- Holds eight battery cells, lying with their tops forward, from sliding out, and carries a circuit board.
- Datum: the lower end plate's top face (height 0) and the centre line. 
- Cells: 73.7 pitch, the first at 36.4. Each has a vent, 26 wide and 15 high, on the centre line, which must stay open. Live links begin 42 either side of it, and live tabs rise to the board at 39. Their ends come through the board at 26.5 and stand 1.4 out of its back.
- Below: a slot 48.2 x 3 in the 3 mm plate, starting 2.3 in front of the cell tops.
- Above: a steel face 3 in front of the cell tops, with M6 nuts at height 608.6, 18 either side of centre, and a lifting nut between them. Stack height varies by 2 either way.
- Board: M3 holes 19 either side of centre, at 12.4, 134, 281.5, 428.9 and 576.3; 28 off the cells.
- Load: 6.6 kN forward in a shock. Sheets glued along the cells take most bending.
- 4,000 a year.

This is a beam 608 long between a slot and two bolts, with a window at every cell. Alone it would see 6,600 x 608/8 = 500 N·m. A flat strip keeps only about 30 mm³ beside a window.

So I fold a channel from 2.28 mm S355: web 64, lips 20 high, pointing away from the cells. At a window it keeps 430 mm³, good for 153 N·m at yield; a shock test must show that the glued sheets carry the rest. At 64 wide it clears the live links by 10 a side, and the rising tabs by 7. The tabs' ends behind the board are nearer: 3.6 in front of the lips' edges and 3.2 inside them, so 4.8 away. Higher lips would eat into that. It is laser-cut, folded and zinc-plated.

The 3 to the cells takes a foam pad. The windows are 30 x 19, 2 larger than the vents all round.

A tenon 48 wide and 8 long drops into the lower slot. Above, three upright slots of 10.6 x 6.6 take up the stack's 2 mm either way. Ten holes of 4.2 hold the board's standoffs.

The part in OpenSCAD (millimetres):

```openscad
// Retainer. Channel over the cell tops, open above each vent, with a tenon below and two bolts above.
// Heights count from the floor: the lower end plate's top face lies at z = 132. The front is toward -x, the cell tops lie at x = -85.5, and the centre line at y = 0.

$fn = 96;
eps = 0.01;

RIGHT = -1;
LEFT = 1;
SIDES = [RIGHT, LEFT];
MEDIUM = 2.28;
CLEAR = 6.6;        // M6
CLINCH_HOLE = 4.2;  // M3
STIFFENER_TOP = 105;
RAIL_X = 120;
CELL_T = 71.7;
CELL_H = 204.5;
CELLS = 8;
SEPARATOR_T = 0.5;
PAD_FITTED = 1.5;
BACK_LINER_T = 1;
CELL_PITCH = CELL_T + SEPARATOR_T + PAD_FITTED;
END_FLANGE = 27;
CELL_BASE_X = RAIL_X - BACK_LINER_T;
CELL_TOP_X = CELL_BASE_X - CELL_H;
STACK_Z = STIFFENER_TOP + END_FLANGE;
CELL_Z = [for (k = [0 : CELLS - 1]) STACK_Z + SEPARATOR_T + CELL_T / 2 + k * CELL_PITCH];
STACK_TOP = CELL_Z[CELLS - 1] + CELL_T / 2 + SEPARATOR_T;
STACK_PLAY = 2;  // by so much a clamped stack may be taller or shorter
FACIA_H = 32;
EYE_H = 20;
RETAINER_X = CELL_TOP_X - 3;
RETAINER_W = 64;
RETAINER_LIP = 20;
RETAINER_BEND = 3.5;  // inside radius
RETAINER_SCREW_PITCH = 36;
TENON_W = 48;
TENON_L = 8;
TENON_R = 3;
VENT_WINDOW = [30, 19];
SENSE_HOLES = [
    for (z = concat([CELL_Z[0] - 24], [for (k = [1 : 2 : CELLS - 1]) CELL_Z[k] + 24]), y = [-19, 19]) [y, z]
];

half = RETAINER_W / 2;
lip_x = RETAINER_X - RETAINER_LIP;
tip = STACK_Z - TENON_L;

// Places a profile drawn in y and z, extruded along +x.
module at_x(x) {
    translate([x, 0, 0]) rotate([90, 0, 90]) children();
}

// Cuts a profile drawn in y and z to both sides of the retainer's face.
module cut(reach = 5) {
    at_x(RETAINER_X - reach) linear_extrude(2 * reach) children();
}

// Round-ended slot, by overall length and width.
module slot(size) {
    hull()
        for (side = SIDES)
            translate([side * (size[0] - size[1]) / 2, 0]) circle(d = size[1]);
}

// Block from x0 to x1, rounded at its two corners on x1.
module rounded_block(x0, x1, half_w, r) {
    hull() {
        translate([x0, -half_w]) square([1, 2 * half_w]);
        for (side = SIDES)
            translate([x1 - r, side * (half_w - r)]) circle(r);
    }
}

// Section of the bent sheet.
module section() {
    difference() {
        rounded_block(lip_x, RETAINER_X, half, RETAINER_BEND + MEDIUM);
        rounded_block(lip_x - 1, RETAINER_X - MEDIUM, half - MEDIUM, RETAINER_BEND);
    }
}

module tenon() {
    hull() {
        translate([-TENON_W / 2, STACK_Z - 1]) square([TENON_W, 1 + eps]);
        for (side = SIDES)
            translate([side * (TENON_W / 2 - TENON_R), tip + TENON_R]) circle(TENON_R);
    }
}

module channel() {
    difference() {
        union() {
            translate([0, 0, STACK_Z])
                linear_extrude(STACK_TOP + FACIA_H - STACK_Z) section();
            at_x(RETAINER_X - MEDIUM) linear_extrude(MEDIUM) tenon();
        }
        cut() {
            for (z = CELL_Z)
                translate([0, z]) slot(VENT_WINDOW);
            for (spot = SENSE_HOLES)
                translate(spot) circle(d = CLINCH_HOLE);
            for (i = [0, RIGHT, LEFT])
                translate([i * RETAINER_SCREW_PITCH / 2, STACK_TOP + EYE_H])
                    rotate(90) slot([CLEAR + 2 * STACK_PLAY, CLEAR]);
        }
    }
}

channel();
```
